- Covers the tub of a parts washer, keeps dirt out, and smothers a fire when it falls shut.
- Datum: hinge axis, along the rear. The tub's rim top lies 4.3 mm below it; the rim is 752 mm wide with 85 mm corners, and its front edge is 535 mm ahead, its rear edge 5 mm.
- A 612 mm hinge leaf welds underneath, 5 to 19 mm ahead of the axis, its top face 1.4 mm above it.
- A stiffener, 696 x 88 mm, welds flat underneath, centred 250 mm ahead of the axis.
- Swings up 80 degrees.
- At most 30 N at the front edge to lift it, with about 1 kg of welded fittings.
- Splashes, vapour, wet bare hands. Yearly need: 10,000.

Lifting force speaks for thin sheet. In 0.91 mm DC01 the lid weighs about 3.1 kg; with its fittings that is about 20 N at the front edge.

Sheet this thin drums and sags if left flat, so a panel is raised 4 mm with 35 degree flanks. Its flat underside is just long enough for the 696 mm stiffener. The border round it, 22 mm wide and 17 mm at the trimmed rear edge, gives the hinge leaf a flat seat.

The lid is 760 mm wide with a 20 mm skirt, about 3 mm clear of the rim at each side. There is no skirt across the back, and the side skirts run out over the last 26 mm. Otherwise the rear corners, which curve in over the rim, would strike it as the lid opens.

Skirt and panel are drawn in one stroke, then trimmed. The edge is rounded 0.2 mm for hands, and powder goes on after spot welding.

The model, in FreeCAD:

```python
"""Lid, drawn about the middle of its untrimmed outline, rear toward +y, with the border's underside at z = 0.
The hinge axis lies at y = 270, z = -1.4; HINGE.z is its height above the ground instead."""

import math

import FreeCAD as App
import Part
from FreeCAD import Vector

THIN = 0.91
THICK = 1.9
DRAW_R = 3
EDGE_BREAK = 0.2  # on the trimmed edges that a hand meets
TUB_H = 264
FLOOR_Z = 618
RIM_Z = FLOOR_Z + TUB_H
LID_L, LID_W, LID_R, SKIRT_H = 760, 540, 90, 20
PANEL_INSET, PANEL_H, PANEL_SLOPE, PANEL_BLEND = 22, 4, 35, 5
SKIRT_TRIM = (26, 19)  # the skirt runs out toward the hinge to clear the rim
KNUCKLE_BORE = 4.8
LEAF_NOTCH = 5
KNUCKLE_R = KNUCKLE_BORE / 2 + THICK
HINGE = Vector(0, LID_W / 2, RIM_Z + KNUCKLE_R)


def outline(length, width, corner, z):
    """A round-cornered rectangle at height z."""
    x, y = length / 2 - corner, width / 2 - corner
    centres = [Vector(x, y, z), Vector(-x, y, z), Vector(-x, -y, z), Vector(x, -y, z)]
    arcs = [Part.makeCircle(corner, c, Vector(0, 0, 1), 90 * i, 90 * i + 90) for i, c in enumerate(centres)]
    edges = []
    for arc, following in zip(arcs, arcs[1:] + arcs[:1]):
        start = arc.valueAt(arc.LastParameter)
        end = following.valueAt(following.FirstParameter)
        edges += [arc, Part.makeLine(start, end)]
    return Part.Wire(edges)


def pad(length, width, corner, z, height, taper=0, radius=0):
    """A round-cornered block that rises (or hangs) from z and narrows, with its far edge rounded."""
    draft = abs(height) * math.tan(math.radians(taper))
    near = outline(length, width, corner, z)
    far = outline(length - 2 * draft, width - 2 * draft, corner - draft, z + height)
    block = Part.makeLoft([near, far], True, True)
    if radius:
        block = block.makeFillet(radius, [e for e in block.Edges if abs(e.CenterOfMass.z - z - height) < 0.01])
    return block


def inner_edges(part, z):
    """The edges round whatever rises from or sinks into the flat face at height z."""
    faces = [f for f in part.Faces if isinstance(f.Surface, Part.Plane) and abs(f.CenterOfMass.z - z) < 0.01]
    return [edge for face in faces for wire in face.Wires if not wire.isSame(face.OuterWire) for edge in wire.Edges]


def break_edges(piece, t):
    """Rounds both sides of a pressing's trimmed rim: its flat faces that are one thickness wide."""
    flats = [face for face in piece.Faces if isinstance(face.Surface, Part.Plane)]
    rim = [face for face in flats if t / 2 < 2 * face.Area / sum(e.Length for e in face.Edges) < 1.1 * t]
    edges = [edge for face in rim for edge in face.Edges]
    return piece.makeFillet(EDGE_BREAK, [edge for edge in edges if sum(edge.isSame(e) for e in edges) == 1])


def lid_form(s):
    """What the lid covers, up to s above its underside; the border's underside is z = 0."""
    edge = THIN - s
    inset = PANEL_INSET + edge * math.tan(math.radians(PANEL_SLOPE / 2))
    skirt = pad(LID_L - 2 * edge, LID_W - 2 * edge, LID_R - edge, THIN - SKIRT_H, SKIRT_H - edge, radius=DRAW_R + s)
    panel = pad(LID_L - 2 * inset, LID_W - 2 * inset, LID_R - inset, s, PANEL_H, 90 - PANEL_SLOPE, PANEL_BLEND + s)
    form = skirt.fuse(panel).removeSplitter()
    return form.makeFillet(PANEL_BLEND + edge, inner_edges(form, s))


back, hem = HINGE.y - LEAF_NOTCH, THIN - SKIRT_H
lid = lid_form(THIN).cut(lid_form(0))
trim = [(back - SKIRT_TRIM[0], hem), (LID_W, hem), (LID_W, SKIRT_H), (back, SKIRT_H), (back, hem + SKIRT_TRIM[1])]
profile = Part.makePolygon([Vector(-LID_L, y, z) for y, z in trim + trim[:1]])
lid = lid.cut(Part.Face(profile).extrude(Vector(2 * LID_L, 0, 0))).removeSplitter()
lid = break_edges(lid, THIN)

result = lid
Part.show(result)
```
